Oil tank and rear bearing support for a small radial pump; 3,000 a year. Datum: x = 0 at the gasket face, toward the motor; y, z from the shaft's axis; mm.

- Pump body: inside, three arms, one upward, to radius 29.3 and x 17.1; the bladder lies between the lower two. Its three plugs reach radius 29.9 at x 7.1; its relief screw, at radius 22, reaches x 19.1 when backed out.
- Air bladder 30 wide, 27 high, 31 long, below the shaft on the rear wall, from z -43.5 to -16.5; two 3 mm screws and a vent at z -33.5, y ±6 and 0.
- Shaft seal 12 x 22 x 7 from x 24.1.
- Ball bearing 12 x 24 x 6 from x 32.6. The next piece meets this one at x 36.6 and houses the bearing's rest. Turning load 0.7 kN.
- M5 screws through at y ±26, z ±29.5, and y ±22, z -44.
- 3 mm dowels at y ±25.5, z -36.8, standing 3.6 proud.
- Filling from the -y side at x 14.1: M10 plug, 16 mm sealing washer.
- Oil to 80 °C, almost no pressure; site knocks.

The pressure is low and the shape is a deep cup with bosses, so at this volume I die cast it in A380 and paint it. Everything tapers from the open rim, so the die pulls along the shaft without slides. Even the filler boss runs out to the rim, which avoids an undercut.

The oil room is a 60.8 mm circle with a flat-sided sump, 34 mm wide at the mouth, for the bladder. Walls are about 3 mm, the rear one 3.5, and the flange 4. Twenty-five ribs along the pull add cooling surface.

The gasket face, rear face, bores and filler are machined. The bearing's 24 mm seat is 4 mm deep here, and the seal has its own 22 mm bore in a boss that grows inward from the rear wall. The bearing's load turns with the shaft, so a loose outer ring would creep and wear its seat. Bored to N7, the seat grips when cold, but at 80 °C the aluminium opens 0.014 mm more than the ring and can free it, so I also set the ring with retaining compound. Ring and seat are degreased, and the compound goes only on the 4 mm of the ring that enter this piece; the surplus then gathers at the rear face, away from the seal, and is wiped off before the next piece goes on. The seal comes out only past the bearing, so changing it means warming the case and drawing the bearing first. Dowel holes of 3.02 mm line the bearing up with the pump, which 5.5 mm screw holes could not do. The filler boss is cut flat at y -36.5 for its washer.

The model, in FreeCAD:

```python
"""Pump case. x here is the brief's x plus 166.9: the gasket face lies at CASE_X."""

import math
import FreeCAD as App
import Part
from FreeCAD import Vector

CASE_GASKET_T = 0.5
SQUEEZED = 0.8
CLEAR = {3: 3.4, 4: 4.5, 5: 5.5, 6: 6.6}  # clearance holes, by thread
CAST_DRAFT = 1
PLATE_BACK = 166.5
LOBE_R = 5.5
CASE_SCREWS = [(s * 26, t * 29.5) for t in (1, -1) for s in (-1, 1)]
SUMP_SCREWS = [(s * 22, -44) for s in (-1, 1)]
CASE_BEARING = (12, 24, 6)  # its seat is bored to N7, and the ring set in it with retaining compound
DOWELS = [(s * 25.5, -36.8) for s in (-1, 1)]
DOWEL_D = 3
DOWEL_PLAY = 0.02
CASE_X, CASE_END, CASE_RIM, CASE_RIM_R, CASE_R, CASE_WALL = PLATE_BACK + SQUEEZED * CASE_GASKET_T, 203.5, 4, 37, 33, 3.5
FIN_R, FIN_W, FIN_ANGLES = 35.5, 3, [middle + 8.5 * k for middle, n in ((0, 3), (90, 4), (-90, 4)) for k in range(-n, n + 1)]
OIL_R, SUMP_HALF, SUMP_FLOOR = 30.4, 17, -45.5
FILLER_X, FILLER_Y, FILLER_BOSS_D = 181, -36.5, 18
SHAFT_SEAL = (12, 22, 7)
SHAFT_SEAL_X = 191
CASE_BEARING_X = 199.5
SEAL_BOSS_D = 30
BLADDER_Z = -33.5
BLADDER_SCREW_Y = 6
BLADDER_VENT_D = 2.5


def rod(x0, x1, d, y=0, z=0):
    """A cylinder along x."""
    return Part.makeCylinder(d / 2, x1 - x0, Vector(x0, y, z), Vector(1, 0, 0))


def belt(circles, inset):
    """Runs counterclockwise round circles of (y, z, radius), moved inward by the inset.

    A negative radius makes a hollow bend.
    """
    following = circles[1:] + circles[:1]
    normals = []
    for (y0, z0, r0), (y1, z1, r1) in zip(circles, following):
        y, z = y1 - y0, z1 - z0
        normals.append(math.atan2(z, y) - math.acos(round((r0 - r1) / math.hypot(y, z), 12)))
    edges = []
    for i, ((y0, z0, r0), (y1, z1, r1)) in enumerate(zip(circles, following)):
        r = r0 - inset
        start, end = normals[i - 1], normals[i]
        if r < 0:
            start, end = end + math.pi, start + math.pi
        sweep = (end - start) % (2 * math.pi)
        start %= 2 * math.pi
        edges.append(
            Part.makeCircle(abs(r), Vector(y0, z0, 0), Vector(0, 0, 1), math.degrees(start), math.degrees(start + sweep))
        )
        normal = Vector(math.cos(normals[i]), math.sin(normals[i]), 0)
        p0 = Vector(y0, z0, 0) + normal * r
        p1 = Vector(y1, z1, 0) + normal * (r1 - inset)
        if (p1 - p0).Length > 1e-6:
            edges.append(Part.makeLine(p0, p1))
    return Part.Wire(edges)


def drafted(outline, x, depth, draft):
    """An outline of (y, z) raised along x with draft, its corners kept sharp."""
    near = outline(0)
    far = outline(depth * math.tan(math.radians(draft)))
    far.translate(Vector(0, 0, depth))
    pad = Part.makeLoft([near, far], True, True)
    pad.Placement = App.Placement(Vector(x, 0, 0), App.Rotation(Vector(1, 1, 1), 120))
    return pad


def plate_outline(inset):
    """Round, with a lobe at each screw and the sump below."""
    r, fillet = CASE_RIM_R, 4.5
    y, z = CASE_SCREWS[1]
    reach, out = math.hypot(y, z), r + fillet
    middle = math.atan2(z, y)
    half = math.acos((reach**2 + out**2 - (LOBE_R + fillet) ** 2) / (2 * reach * out))
    ya, za = out * math.cos(middle - half), out * math.sin(middle - half)
    yb, zb = out * math.cos(middle + half), out * math.sin(middle + half)
    return belt(
        [
            (0, 0, r),
            (ya, za, -fillet),
            (*CASE_SCREWS[1], LOBE_R),
            (yb, zb, -fillet),
            (0, 0, r),
            (-yb, zb, -fillet),
            (*CASE_SCREWS[0], LOBE_R),
            (-ya, za, -fillet),
            (0, 0, r),
            (-ya, -za, -fillet),
            (*CASE_SCREWS[2], LOBE_R),
            (*SUMP_SCREWS[0], LOBE_R),
            (*SUMP_SCREWS[1], LOBE_R),
            (*CASE_SCREWS[3], LOBE_R),
            (ya, -za, -fillet),
        ],
        inset,
    )


def oil_outline(inset):
    fillet = 4
    y = SUMP_HALF + fillet
    z = -math.sqrt((OIL_R + fillet) ** 2 - y**2)
    return belt(
        [
            (0, 0, OIL_R),
            (-y, z, -fillet),
            (-SUMP_HALF + fillet, SUMP_FLOOR + fillet, fillet),
            (SUMP_HALF - fillet, SUMP_FLOOR + fillet, fillet),
            (y, z, -fillet),
        ],
        inset,
    )


def body_outline(inset):
    """Round, with square shoulders at the lower screws and the sump below."""
    r = CASE_R - inset
    shoulder, shoulder_z = CASE_SCREWS[3][0] - inset, CASE_SCREWS[3][1] - 4.5 + inset
    sump, sump_z = SUMP_HALF + 3 - inset, SUMP_FLOOR - 3.3 + inset
    angle = math.degrees(math.acos(shoulder / r))
    z = -math.sqrt(r**2 - shoulder**2)
    arc = Part.makeCircle(r, Vector(0, 0, 0), Vector(0, 0, 1), -angle, 180 + angle)
    corners = [
        (-shoulder, z),
        (-shoulder, shoulder_z),
        (-sump, shoulder_z),
        (-sump, sump_z),
        (sump, sump_z),
        (sump, shoulder_z),
        (shoulder, shoulder_z),
        (shoulder, z),
    ]
    return Part.Wire([arc] + Part.makePolygon([Vector(a, b, 0) for a, b in corners]).Edges)


def fin_outline(inset):
    y, z0, z1 = FIN_W / 2 - 1, CASE_R - 2 + 1, FIN_R - 1
    return belt([(y, z1, 1), (-y, z1, 1), (-y, z0, 1), (y, z0, 1)], inset)


def case_outside():
    start, length = CASE_X + CASE_RIM, CASE_END - CASE_X - CASE_RIM
    case = drafted(plate_outline, CASE_X, CASE_RIM, 1.5)
    parts = [drafted(body_outline, start, length, CAST_DRAFT)]
    for y, z in CASE_SCREWS + SUMP_SCREWS:
        r = LOBE_R - 0.2
        slot = [(y, z, r), (0.8 * y, 0.8 * z if abs(z) < 40 else z, r)]
        parts.append(drafted(lambda inset: belt(slot, inset), start, length, 0.8))
    fin = drafted(fin_outline, start, length - 1, 0.8)
    for angle in FIN_ANGLES:
        parts.append(fin.rotated(Vector(0, 0, 0), Vector(1, 0, 0), angle))
    a = Vector(CASE_X, -OIL_R, -FILLER_BOSS_D / 2 - 0.3)
    b = Vector(FILLER_X, -OIL_R, -FILLER_BOSS_D / 2)
    c = Vector(FILLER_X + FILLER_BOSS_D / 2, -OIL_R, 0)
    d = Vector(FILLER_X, -OIL_R, FILLER_BOSS_D / 2)
    e = Vector(CASE_X, -OIL_R, FILLER_BOSS_D / 2 + 0.3)
    filler = Part.Wire([Part.makeLine(a, b), Part.Arc(b, c, d).toShape(), Part.makeLine(d, e), Part.makeLine(e, a)])
    parts.append(Part.Face(filler).extrude(Vector(0, FILLER_Y + OIL_R, 0)))
    return case.multiFuse(parts).removeSplitter()


def case_inside():
    floor = CASE_END - CASE_WALL
    room = drafted(oil_outline, CASE_X, floor - CASE_X, 1.4)
    room = room.makeFillet(1.5, [e for e in room.Edges if all(abs(v.X - floor) < 1e-4 for v in e.Vertexes)])
    boss_x = SHAFT_SEAL_X - 1.5
    boss = Part.makeCone(SEAL_BOSS_D / 2 - 0.6, SEAL_BOSS_D / 2, floor - boss_x, Vector(boss_x, 0, 0), Vector(1, 0, 0))
    return room.cut(boss)


case = case_outside().cut(case_inside())
case = case.cut(rod(CASE_BEARING_X, CASE_END, CASE_BEARING[1]))
case = case.cut(rod(SHAFT_SEAL_X, CASE_BEARING_X, SHAFT_SEAL[1]))
case = case.cut(rod(SHAFT_SEAL_X - 2, SHAFT_SEAL_X, 18))
for y, z in CASE_SCREWS + SUMP_SCREWS:
    case = case.cut(rod(CASE_X, CASE_END, CLEAR[5], y, z))
for y, z in DOWELS:
    case = case.cut(rod(CASE_X, CASE_X + CASE_RIM, DOWEL_D + DOWEL_PLAY, y, z))
for y, d in ((-BLADDER_SCREW_Y, CLEAR[3]), (0, BLADDER_VENT_D), (BLADDER_SCREW_Y, CLEAR[3])):
    case = case.cut(rod(CASE_END - CASE_WALL - 1, CASE_END, d, y, BLADDER_Z))
case = case.cut(Part.makeBox(500, 10, 500, Vector(-250, FILLER_Y - 10, -250)))
case = case.cut(Part.makeCylinder(5, 9, Vector(FILLER_X, FILLER_Y, 0), Vector(0, 1, 0)))

result = case.removeSplitter()
Part.show(result)
```
